Short lengths of steel box section lie on the floor as plinths under a machine's posts. Their open ends would fill with sawdust and show raw edges, so each end gets a closure.

- Section: 300 × 200 mm outside, 10 mm wall, outside corners of 20 mm radius, inside corners of 10 mm.
- The ends are saw-cut, square to about 1 mm.
- The closure is permanent and is painted together with the plinth.
- It carries no machine load, but must take kicks and the bump of a pallet truck.
- Nothing may stand out beyond the section's sides or lift it off the floor, weld included.
- Anchor bolts are reached from above, so no access is needed here.
- Each machine has ten plinths: 1,200 closures a year.

I use a plate that lies on the end of the section instead of fitting inside it. A plate inside would have to match the inner corners and be held in place for welding; this one just sits on the saw cut.

It measures 294 × 194 mm, 3 mm smaller all round than the section. That ledge holds a small fillet weld within the outline, so nothing lifts the plinth or needs grinding off. The plate still overlaps the 10 mm wall by 7 mm. Its corners have a 17 mm radius, the section's 20 less the same 3, so the ledge keeps its width round the corner.

S235, 4 mm thick, welds readily to the section and stands up to kicks. The laser cuts the plates in nests from one sheet, with no holes and no second operation.

The model, in CadQuery:

```python
"""Plinth end."""

import cadquery as cq

PLINTH = 200


def middle(span):
    return (span[0] + span[1]) / 2


def plate(span, us, vs, corner=3):
    """A rectangle with round corners, its thickness along X."""
    return (
        cq.Workplane("YZ", origin=(middle(span), middle(us), middle(vs)))
        .box(us[1] - us[0], vs[1] - vs[0], span[1] - span[0])
        .edges("|X")
        .fillet(corner)
    )


result = plate((236, 240), (-147, 147), (3, PLINTH - 3), 17)
```
